- Hangs a zoom camera on the tilting servo of a robot's mast head.
- Datum: the face of the servo's output, on the tilt axis; x along that axis, away from the servo; y up when the camera looks level.
- Servo output: 40 mm across, four M4 threads on a 28 mm circle at 45°.
- Camera: 330 g, from x = 6 to 58 and y = -28 to 28. Two M4 threads in its top, at x = 32, 24 mm apart along the line of sight.
- The camera's 4 mm lead comes out of the servo's centre.
- Tilts from -45° to +90°, outdoors, on a vehicle that drives over kerbs: allow 10 g.
- 60 a year.

Two faces at right angles, one for the servo and one for the camera's top, make an L from a single fold. I laser cut it from 2 mm 5052, which folds at an inner radius of 2 mm without cracking. It needs no tool of its own.

The upright leg lies on the servo. Its screw heads reach x = 4.2, which leaves 1.8 mm to the camera. A 10 mm hole in the middle passes the lead. The top leg is 50 mm long and lies on the camera at y = 28, so that the camera's mid-height stays on the tilt axis and the servo hardly has to lift it.

The camera's weight acts 32 mm out: 3.24 N × 32 = 104 N mm. On a 44 mm wide strip, less the 10 mm hole, that is under 5 MPa, and under 50 at 10 g.

CAD program (build123d, mm):

```python
"""Camera bracket."""

import math
from build123d import *

BRACKET_SHEET = 2
SERVO_PCD = 28
CAMERA_SCREWS = [(y, 32) for y in (-12, 12)]
CLEAR = {3: 3.4, 4: 4.5, 5: 5.5, 6: 6.6, 8: 9, 10: 11}  # ISO 273
X, Y, Z = Vector(1, 0, 0), Vector(0, 1, 0), Vector(0, 0, 1)
CUT = Mode.SUBTRACT


def polar(r, angle, centre=(0, 0)):
    return centre[0] + r * math.cos(math.radians(angle)), centre[1] + r * math.sin(math.radians(angle))


def circle_of(pcd, count, start=0, centre=(0, 0)):
    return [polar(pcd / 2, start + 360 * k / count, centre) for k in range(count)]


def frame(origin, z_dir, x_dir=None):
    return Plane(origin=origin, x_dir=x_dir, z_dir=z_dir).location


def facing(way, points):
    """Places on a face that looks along way."""
    return [frame(point, way) for point in points]


def outline(corners, z=0, plane=Plane.XY):
    """A polygon; a third number rounds that corner."""
    ends = []
    for before, (x, y, *r), after in zip(corners[-1:] + corners[:-1], corners, corners[1:] + corners[:1]):
        p = Vector(x, y)
        u, v = (Vector(before[:2]) - p).normalized(), (Vector(after[:2]) - p).normalized()
        half, r = math.radians(u.get_angle(v)) / 2, sum(r)
        ends.append((p + u * r / math.tan(half), p + (u + v).normalized() * (r / math.sin(half) - r), p + v * r / math.tan(half)))
    return closed(ends, plane.offset(z))


def closed(arcs, plane):
    edges = [Edge.make_three_point_arc(*arc) for arc in arcs if (arc[0] - arc[2]).length > 1e-6]
    edges += [Edge.make_line(a[2], b[0]) for a, b in zip(arcs, arcs[1:] + arcs[:1]) if (a[2] - b[0]).length > 1e-6]
    face = Face(Wire(edges))
    return plane.location * (face if face.normal_at().Z > 0 else -face)


def sink(places, section):
    """Cuts a round hole of that section (r, depth) at each place."""
    tool = Solid.revolve(outline([(0, 0), *((r, -depth) for r, depth in section), (0, -section[-1][1])], plane=Plane.XZ), 360, Axis.Z)
    with Locations(*places):
        add(tool, mode=CUT)


def drill(places, d, depth, flat=False):
    sink(places, [(d / 2, 0), (d / 2, depth)])


def folded(line, t, z0, z1):
    """Sheet of thickness t, bent at radius t: line is its outside, with every bend's corner; the metal lies to its left."""
    ways = [(Vector(b) - Vector(a)).normalized() for a, b in zip(line, line[1:])]
    right, left = [], []
    for point, u, v in zip(line, ways[:1] + ways, ways + ways[-1:]):
        turn, across = u.cross(v).Z, Z.cross(u + v) * (t / (1 + u.dot(v)))
        radii = (0, 0) if abs(turn) < 1e-9 else (2 * t, t) if turn > 0 else (t, 2 * t)
        right.append((*point, radii[0]))
        left.append((point[0] + across.X, point[1] + across.Y, radii[1]))
    extrude(outline(right + left[::-1], z0), z1 - z0)


with BuildPart() as part:
    folded([(50, 30), (0, 30), (0, -22)], BRACKET_SHEET, -22, 22)
    drill(facing(Y, [(x, 30, z) for z, x in CAMERA_SCREWS]), CLEAR[4], BRACKET_SHEET)
    drill(facing(-X, [(0, y, z) for y, z in circle_of(SERVO_PCD, 4, 45)]), CLEAR[4], BRACKET_SHEET)
    drill(facing(-X, [(0, 0, 0)]), 10, BRACKET_SHEET)

result = part.part
```
